One axle of a driverless vehicle must not rock. Two of these parts hold it level, 150 mm to each side of its middle, between the axle's 8 mm steel cradle and the frame's 5 mm steel plate. The faces are 56 mm apart, and each plate has a 9 mm hole on the prop's axis. A sideways stop pushes on one prop and pulls on the other with about 1,200 N. The site is a dry cleanroom; 400 are needed a year.

Because the load changes sign, the prop has to be screwed at both ends and not just wedged in. I turn it from 25 mm aluminium 6061 bar and leave the bar's own surface as the outside, so only the ends are machined.

Each end has an M8 thread 20 mm deep. That leaves 16 mm of solid metal between the two holes. Round a thread the section is about 440 mm², so 1,200 N gives only 3 MPa. The diameter is there for a broad, square seat on the two plates.

The length is 56 mm, faced at both ends, with 0.5 mm chamfers. In a dry cleanroom the aluminium can stay bare.

CAD program (CadQuery, mm):

```python
"""Axle prop."""

import cadquery as cq

SKIN = 2
SKIRT_TOP = 286
ROOF_T, ROOF_TOP = 5, SKIRT_TOP - SKIN
ROOF_Z = ROOF_TOP - ROOF_T
AXLE_T = 8
CRADLE_Z = 215
PROP_D = 25

h = ROOF_Z - CRADLE_Z - AXLE_T
prop = (
    cq.Workplane("XY")
    .circle(PROP_D / 2)
    .extrude(h)
    .faces("<Z or >Z")
    .edges()
    .chamfer(0.5)
    .faces(">Z")
    .workplane()
    .hole(8, 20)
    .faces("<Z")
    .workplane()
    .hole(8, 20)
)

result = prop
```
